Design the body-side plate of a track frame. It locates everything inside the track's loop.

Datum: midway between the drum axes, 256.6 mm apart; forward and up are positive.

- Drive bearing housing: 48 mm spigot at (128.3, 0), four M4 screws on a 58 mm circle.
- Idler journal: 10 mm at (-128.3, 2). The idler's axle is an eccentric with 2 mm of throw; turned up to 60° each way to tension the track, it moves the idler 1.7 mm forward or back and 1 mm up.
- Four roller axles: 8 mm spigots at ±28.5 and ±67.5, 38.5 down.
- Two 25 mm cross bars at (-52, 0) and (59.5, 0). The front one brings up to 2.6 kN a side.
- A 45 mm motor passes through at (8.1, 4) and slides 0.5 forward and 2 back.
- The track's teeth run 52.5 mm from the drum axes and the same distance below the datum. The track must not rub on the plate.
- Wet and gritty; the mover must stay light.
- 4,000 a year, left and right in equal numbers.

Loads are modest: 2,600 N on a 25 mm bar in 6 mm of plate bears at 17 MPa. So 6 mm 6061 is enough, and it keeps the weight down. It is anodised against the wet.

The outline is an oval of 50 mm radius round both drum axes, 2.5 mm inside the teeth. With the idler set fully forward its axis stands 2 mm off the oval's centre, which still leaves 0.5 mm there. Its foot is cut flat at 46.5 mm, 6 mm above the ground run's teeth, and still leaves 4 mm under the axle holes. The track's edge therefore has no plate to rub on.

The motor's hole is 50 mm and centred on the middle of its travel, which leaves 1.25 mm at either end.

A laser cuts the outline and the motor's hole. Bearing, axle and bar holes are then bored or reamed, since they set the alignment. Every fitted hole has a lead-in on both faces and the M4 threads go right through, so the same plate turns over for the other side.

CAD program (build123d, mm):

```python
"""Inner plate."""

from math import asin, cos, degrees, pi, radians, sin, sqrt
from build123d import *

ROWS, ROW_PITCH, TEETH_A_ROW = 33, 26.1, 3
TOOTH_PITCH = ROW_PITCH / TEETH_A_ROW
DRUM_TEETH = 40
AXLE_Y = (ROWS * TEETH_A_ROW - DRUM_TEETH) * TOOTH_PITCH / 4
AXLE_Z = 69  # height of the drum axes over the ground
TOOTH_R = 52.5
LEAD_IN = 0.5  # at the mouths of bores
PLATE_T = 6
PLATE_R, PLATE_FOOT, PLATE_TOE_R = 50, 46.5, 20  # inside the track's teeth, 6 over those of the ground run
BAR_YS = (-52, 59.5)
BAR_D = 25
BAR_SPIGOT = 16
ROLLER_YS = (-67.5, -28.5, 28.5, 67.5)
ROLLER_D = 28
ROLLER_DZ = TOOTH_R - ROLLER_D / 2
ROD_SPIGOT = 8
HOUSING_SPIGOT = (48, 4)
HOUSING_PCD = 58
AXLE_THROW = 2
AXLE_JOURNAL = 10
MOTOR_Z = 73
MOTOR_HOLE = 50
SLIDE_BACK, SLIDE_AHEAD = 2, 0.5  # the carrier's slots take up 1% of wear in the chain
CHAIN_PITCH = 12.7
LINKS = 32
PINION_TEETH = 11
WHEEL_TEETH = 15
CHAIN_SLACK = 0.1


def polar(r, angle):
    return r * cos(radians(angle)), r * sin(radians(angle))


def polygon(points, radius=0):
    """A face through the points, taken counter-clockwise, with round corners."""
    points = [tuple(p)[:2] for p in points]
    turn = sum(a[0] * b[1] - a[1] * b[0] for a, b in zip(points, points[1:] + points[:1]))
    with BuildSketch() as sketch:
        Polygon(*(points if turn > 0 else points[::-1]), align=None)
        if radius:
            fillet(sketch.vertices(), radius)
    return sketch.face()


def patch(x0, x1, y0, y1, radius=0):
    return polygon([(x0, y0), (x1, y0), (x1, y1), (x0, y1)], radius)


def disc(d, at=(0, 0)):
    return Pos(*at) * Face(Wire.make_circle(d / 2))


def turned(points):
    """A profile of (radius, z) turned about Z."""
    with BuildPart() as part:
        revolve(Plane.XZ * polygon(points), Axis.Z)
    return part.part


def bore(d, z0, z1, at=(0, 0)):
    """A hole with a lead-in at both mouths."""
    r = d / 2
    return Pos(*at) * turned([(0, z0), (r + LEAD_IN, z0), (r, z0 + LEAD_IN), (r, z1 - LEAD_IN), (r + LEAD_IN, z1), (0, z1)])


HOUSING_HOLES = [polar(HOUSING_PCD / 2, 45 + 90 * k) for k in range(4)]


def pitch_r(teeth):
    return CHAIN_PITCH / 2 / sin(pi / teeth)


def chain_spans(centres):
    """The chain's slant, and the links in a strand, round the wheel and round the pinion."""
    slant = degrees(asin((pitch_r(WHEEL_TEETH) - pitch_r(PINION_TEETH)) / centres))
    return slant, centres * cos(radians(slant)) / CHAIN_PITCH, WHEEL_TEETH * (180 + 2 * slant) / 360, PINION_TEETH * (180 - 2 * slant) / 360


def chain_centres():
    """The centre distance at which the links just close."""
    centres = AXLE_Y
    for _ in range(8):
        _, strand, wheel, pinion = chain_spans(centres)
        centres += (LINKS - 2 * strand - wheel - pinion) * CHAIN_PITCH / 2
    return centres


CENTRES = chain_centres() - CHAIN_SLACK  # set by sliding the motor's carrier
MOTOR_Y = AXLE_Y - sqrt(CENTRES ** 2 - (MOTOR_Z - AXLE_Z) ** 2)
ROD_ATS = [(y, -ROLLER_DZ) for y in ROLLER_YS]
BAR_ATS = [(y, 0) for y in BAR_YS]
SLIDE_MID = (SLIDE_AHEAD - SLIDE_BACK) / 2
MOTOR_AT, JOURNAL_AT = (MOTOR_Y + SLIDE_MID, MOTOR_Z - AXLE_Z), (-AXLE_Y, AXLE_THROW)
HOUSING_SCREWS = [(AXLE_Y + x, y) for x, y in HOUSING_HOLES]
PLATE_FITS = ((HOUSING_SPIGOT[0], [(AXLE_Y, 0)]), (AXLE_JOURNAL, [JOURNAL_AT]), (ROD_SPIGOT, ROD_ATS))
INNER_FITS, OUTER_FITS = ((*PLATE_FITS, (d, BAR_ATS)) for d in (BAR_D, BAR_SPIGOT))


def plate_blank():
    with BuildSketch() as blank:
        SlotCenterToCenter(2 * AXLE_Y, 2 * PLATE_R)
        add(patch(-2 * AXLE_Y, 2 * AXLE_Y, -2 * PLATE_R, -PLATE_FOOT), mode=Mode.SUBTRACT)
        fillet(blank.vertices().group_by(Axis.Y)[0], PLATE_TOE_R)
    return blank.face()


def inner_outline():
    with BuildSketch() as outline:
        add(plate_blank())
        add(disc(MOTOR_HOLE, MOTOR_AT), mode=Mode.SUBTRACT)
    return outline.face()


outline = inner_outline()
fits = INNER_FITS
taps = HOUSING_SCREWS

# It serves left and right, so both faces have their lead-ins
with BuildPart() as plate:
    extrude(outline, amount=PLATE_T)
    add([bore(d, 0, PLATE_T, at) for d, places in fits for at in places], mode=Mode.SUBTRACT)
    with Locations(*taps):
        Hole(2)  # M4

result = plate.part
```
